Three of these hold a sensor plate parallel above a foot plate, with a wafer's edge turning in the space between. The gap between the plates is 26.5 mm. Each plate is fixed by one M4 x 12 countersunk screw on the standoff's axis; the lower plate is 4 mm thick and the upper 4.5 mm, heads flush.

The nearest standoff's axis is 124.6 mm from the wafer's centre of rotation, and an off-centre wafer reaches out to 110 mm. Leave at least 5 mm of air.

The sensor head weighs about 0.4 kg, and a 15 g knock in transport puts some 20 N sideways on each piece. What matters in use is that the head stays parallel and does not shake. It is for a cleanroom, at 180 pieces a year.

A round post with a thread at each end is lathe work, from 6061 bar, tumbled and chromated.

Length is 26.5 mm, and the flat ends set the sensor plate's height and tilt. The diameter is 9.5 mm, which leaves 124.6 - 110 - 4.75 = 9.9 mm to the wafer and gives each plate a broad ring to sit on.

The screws reach 8 and 7.5 mm in, so each end is threaded 10 mm deep. The 3.3 mm tapping hole runs right through, drilled once for both threads.

Held at both ends, 20 N sideways bends the post with 20 x 26.5 / 2 = 265 N mm. The hollow section has a modulus of about 81 mm³, so the stress is near 3 MPa. Both ends have 0.3 mm chamfers.

The model, in OpenSCAD:

```openscad
// Standoff. Z points down: z = 0 is the end under the sensor plate, and the heights of both plates are counted the same way.

$fn = 96;

PITCH = 0.7;  // M4
FOOT_PLATE_TOP = -72.5;
PLATE_UNDER = -99;
STANDOFF_D = 9.5;
STANDOFF_THREAD = 10;
CHAMFER = 0.3;
eps = 0.01;

long = FOOT_PLATE_TOP - PLATE_UNDER;

// A cylinder from z0 to z1 with both rims chamfered by c.
module disc(d, z0, z1, c) {
    rotate_extrude()
        polygon([
            [0, z0],
            [d / 2 - c, z0],
            [d / 2, z0 + c],
            [d / 2, z1 - c],
            [d / 2 - c, z1],
            [0, z1]
        ]);
}

module bore(d, z0, z1) {
    translate([0, 0, z0])
        cylinder(d = d, h = z1 - z0);
}

difference() {
    disc(STANDOFF_D, 0, long, CHAMFER);
    bore(4 - PITCH, -eps, long + eps);
    bore(4, -eps, STANDOFF_THREAD);
    bore(4, long - STANDOFF_THREAD, long + eps);
}
```
